A cylinder tower stands on the bolted deck of an unmanned carrier. This part stiffens the deck from below, across the vehicle, at two places. Datum: vehicle centreline and deck underside.

- Deck: steel, 9.53 mm thick, held by bolts at x = ±368 mm.
- Tower: two plates centred at x = ±40.7 mm. Together they pull the part up with 39 kN, or press it down with 29 kN.
- Hull flanges under the deck have their inner edges at x = ±340 mm. The part drops in between them with the deck.
- Cables pass 104 mm below the datum.
- At one of the two places an M8 valve bolt comes through the deck at x = −165 mm, right above the part. The deck there must stay clear of weld.
- The part must fit either way round.
- Engine bay, oily and damp.
- 40 a year.

The beam has to carry 39 kN from the tower out towards the deck bolts. Half of it at a lever of 368 − 40.7 mm gives 6.4 kNm.

I plasma-cut it from 15.88 mm S355 and weld it to the deck. It is 95 mm deep in the middle, which clears the cables by 9 mm. Alone it would see 6.4 × 10⁶ / (15.88 × 95² / 6) = 268 MPa. With a 200 mm strip of deck as its flange, this falls to about 142 MPa.

The moment drops outwards, so the depth tapers to 45 mm at the ends. A length of 660 mm leaves 10 mm to each hull flange.

Half-round scallops of 15 mm radius at x = ±165 mm interrupt the seam at the valve bolt. There are two, so the beam cannot be fitted the wrong way round. Only 69 mm of depth is left there, so the seams on both sides must make the deck share the load.

CAD program (build123d, mm):

```python
"""Deck beam."""

from math import radians, sin, tan
from build123d import *

BAR = 15.88
FLANGE_X = 340
VALVE_AT = (-165, -900)
CUT = Mode.SUBTRACT


def along_y(y):
    """The plane of (x, z) at y, facing -y."""
    return Plane.XZ.offset(-y)


def mirrored(points):
    """The right half of an outline, followed by its left half."""
    return points + [(-p[0], *p[1:]) for p in points[::-1]]


def outline(points, plane):
    """A face through corners (u, v) or (u, v, radius)."""
    ends, edges = [], []
    for k, p in enumerate(points):
        here = Vector(p[:2])
        back, on = ((Vector(points[(k + step) % len(points)][:2]) - here).normalized() for step in (-1, 1))
        if len(p) == 2:
            ends.append((here, here))
            continue
        half = radians(back.get_angle(on)) / 2
        ends.append((here + back * (p[2] / tan(half)), here + on * (p[2] / tan(half))))
        edges.append(Edge.make_three_point_arc(ends[-1][0], here + (back + on).normalized() * (p[2] / sin(half) - p[2]), ends[-1][1]))
    edges += [Edge.make_line(a[1], b[0]) for a, b in zip(ends, ends[1:] + ends[:1]) if (a[1] - b[0]).length > 1e-5]
    return plane * Face(Wire(edges))


def plate(points, plane, t, mode=Mode.ADD):
    extrude(outline(points, plane), t, dir=plane.z_dir, mode=mode)


def holes(plane, spots, d, depth):
    with BuildSketch(plane) as sketch:
        with Locations(*spots):
            Circle(d / 2)
    extrude(sketch.sketch, depth, dir=plane.z_dir, mode=CUT)


def both_sides(x, places):
    return [(side * x, v) for side in (1, -1) for v in places]


with BuildPart() as beam:
    plate(mirrored([(FLANGE_X - 10, 0), (FLANGE_X - 10, -45, 10), (120, -95, 100)]), along_y(BAR / 2), BAR)
    holes(along_y(BAR / 2), both_sides(VALVE_AT[0], [0]), 30, BAR)  # scallops: either way round, the seam skips the valve's bolt

result = beam.part
```
